Two upright hydraulic cylinders press the injection unit of a moulding machine down onto the mould and lift it 170 mm; in each, the barrel moves at 100 mm/s while this rod, with its piston, stands still on a platen. From the platen's top face as zero, there is an M16 x 2 threaded hole 32 mm deep, a gland of 25 mm bore that spans 112 to 159 mm with the unit down and must meet the piston after the full lift, and a barrel of 40 mm bore whose crown, with a 6 mm oil port in its centre, rests on the rod's top at 350 mm when down. Oil at up to 137 bar acts on either side of the piston, which takes a 5 mm high seal and a 4 x 1.5 mm guide band; the unit weighs roughly 165 kg, and 600 rods are needed a year.

Pressing the unit down pulls on the rod: 766 mm² of piston ring x 13.7 N/mm² = 10.5 kN. The weakest section is the 13 mm relief behind the M16 thread, at 10,500 N / 133 mm² = 79 MPa, which suits C45.

Piston and rod are turned from one bar in one chucking, so they are concentric and have no joint to leak. The rod is ground to 24.94 mm and hard-chromed for the gland's seal, and a 3 mm taper at its foot leads that seal on.

The piston's underside lies at 329 mm, where the gland arrives after 170 mm. Its rim is 0.2 mm under the bore, so the guide band does the guiding.

A slot 4 mm wide and 2 mm deep crosses the top. It spreads oil over the piston while the crown rests there; the 6 mm port alone would push with only 390 N. Flats 22 mm across, below the gland, take a spanner.

The part in CadQuery (millimetres):

```python
"""Lift rod."""

import math
import cadquery as cq

SIDES = (-1, 1)
PLAY = 0.06
PISTON_GAP = 0.2
PISTON_SEALS = {40: (32, 5), 45: (37, 5), 50: (40, 7), 95: (80, 10)}  # by bore: groove, height
BANDS, BAND_T = {40: 4, 45: 4, 50: 6, 95: 6}, 1.5  # guide bands by bore: height


def turn(*profile):
    """Revolves corners (diameter, z)."""
    points = [(d / 2, z) for d, z in profile]
    return cq.Workplane("XZ").polyline(points).close().revolve(360, (0, 0, 0), (0, 1, 0))


def groove(d, floor, low, high):
    """Corners of a groove in a profile."""
    return [(d, low), (floor, low), (floor, high), (d, high)]


def piston_rim(bore, low, high, seal, *bands):
    """A piston's rim from below, with grooves for the seal and guide bands that stand at these heights."""
    d, (floor, height) = bore - PISTON_GAP, PISTON_SEALS[bore]
    cuts = sorted([(seal, floor, height), *[(z, bore - 2 * BAND_T, BANDS[bore]) for z in bands]])
    return [(d - 1, low), (d, low + 0.5), *[p for z, root, h in cuts for p in groove(d, root, z - 0.2, z + h + 0.2)], (d, high - 0.5), (d - 1, high)]


def stud_end(d, pitch, tip, end, shoulder):
    """A threaded end with its relief, from the tip to the shoulder."""
    lead = math.copysign(0.75 * pitch, end - tip)
    return [(0, tip), (d - 1.5 * pitch, tip), (d, tip + lead), (d, end), (d - 1.5 * pitch, end), (d - 1.5 * pitch, shoulder)]


PLATEN_T = 90
UPPER_Z = 1100
UPPER_TOP = UPPER_Z + PLATEN_T
CARRIAGE_Z = 1568
LIFT_BORE = 40
LIFT_ROD = 25
LIFT_CROWN = 28
LIFT_TOP, LIFT_PISTON, LIFT_SEAL, LIFT_BAND = CARRIAGE_Z - LIFT_CROWN - UPPER_TOP, 329, 332.5, 340.5
LIFT_STUD, LIFT_FLATS, LIFT_SLOT = (16, 2, -24, -4), (22, 6, 24), (4, 2)


def lift_rod_blank():
    d = LIFT_ROD - PLAY
    return turn(*stud_end(*LIFT_STUD, 0), (d - 2, 0), (d, 3), (d, LIFT_PISTON), *piston_rim(LIFT_BORE, LIFT_PISTON, LIFT_TOP - 3, LIFT_SEAL, LIFT_BAND),
                (30, LIFT_TOP - 3), (30, LIFT_TOP), (0, LIFT_TOP))


(across, low, high), (width, depth) = LIFT_FLATS, LIFT_SLOT
flats = (
    cq.Workplane("XY", origin=(0, 0, low))
    .pushPoints([(0, s * (across / 2 + LIFT_ROD) / 2) for s in SIDES])
    .rect(LIFT_ROD, LIFT_ROD - across / 2)
    .extrude(high - low)
)
slot = cq.Workplane("XY", origin=(0, 0, LIFT_TOP - depth)).rect(LIFT_BORE, width).extrude(depth)

result = lift_rod_blank().cut(flats).cut(slot)
```
